- Job: takes the pull of the M10 stud that draws a track's idler outward. A nut on the stud bears on this part and is turned whenever the chain is tightened.
- Datum: outer face of the crawler's side plate, which is 12 mm thick here.
- Seat: a notch in the plate's end edge, 20 deep, with a flat floor 70 wide. The floor has two M6 threads, 25 either side of the middle and 6 in from the datum.
- Stud: square to that floor, on its middle line, 22 in from the datum.
- Behind the plate a 20 mm thick slide block moves with the stud. A notch 76 wide in the block must pass this part.
- Load: 10.3 kN on the stud at peak track torque, if the block's locking bolts slip.
- Seawater and sand; 16 a year.

The stud pulls 16 mm to one side of the plate's middle, so the part must act as a short lever and not just as a washer. I make it 32 deep, across plate and block, 70 wide to fill the notch floor, and 20 thick to end flush with the plate's tip. The block's notch passes it with 3 mm at each side.

The pull acts 10 mm beyond the plate's inner edge: 10.3 kN x 10 mm = 103 N m. On a 70 x 20 section that is 22 MPa. The two M6 screws stop it from tipping, with about 8.6 kN in each at that peak.

A nut turned again and again would soon wear the coat off aluminium, so I use 316. It is sawn from flat bar and drilled with three clearance holes, 11 mm for the stud and 6.6 mm for the screws.

The model, in FreeCAD:

```python
"""Tension bridge. x across the side plate, y along its edge; the tension stud runs along z. The datum, the plate's outer face, is at x = 16, and the notch's floor at z = 0. Two screws hold it square on the plate."""

import FreeCAD as App
import Part
from FreeCAD import Vector


def pair(size, middle=0):
    return middle + size, middle - size


CLEAR = {3: 3.4, 4: 4.5, 5: 5.5, 6: 6.6, 8: 9, 10: 11, 12: 13.5}
SIDE_T = 12
SLIDE_T = 20
BRIDGE_L, BRIDGE_T, BRIDGE_BOLTS = 70, 20, pair(25)
STUD_D = 10


def drill(shape, points, d, depth):
    """Holes down from points on a face that looks along z."""
    holes = [Part.makeCylinder(d / 2, depth, point - Vector(0, 0, depth)) for point in points]
    return shape.cut(holes)


width = SLIDE_T + SIDE_T
bridge = Part.makeBox(width, BRIDGE_L, BRIDGE_T, Vector(-width / 2, -BRIDGE_L / 2, 0))
bridge = drill(bridge, [Vector(-SIDE_T / 2, 0, BRIDGE_T)], CLEAR[STUD_D], BRIDGE_T)
bridge = drill(bridge, [Vector(SLIDE_T / 2, y, BRIDGE_T) for y in BRIDGE_BOLTS], CLEAR[6], BRIDGE_T)

result = bridge.removeSplitter()
Part.show(result)
```
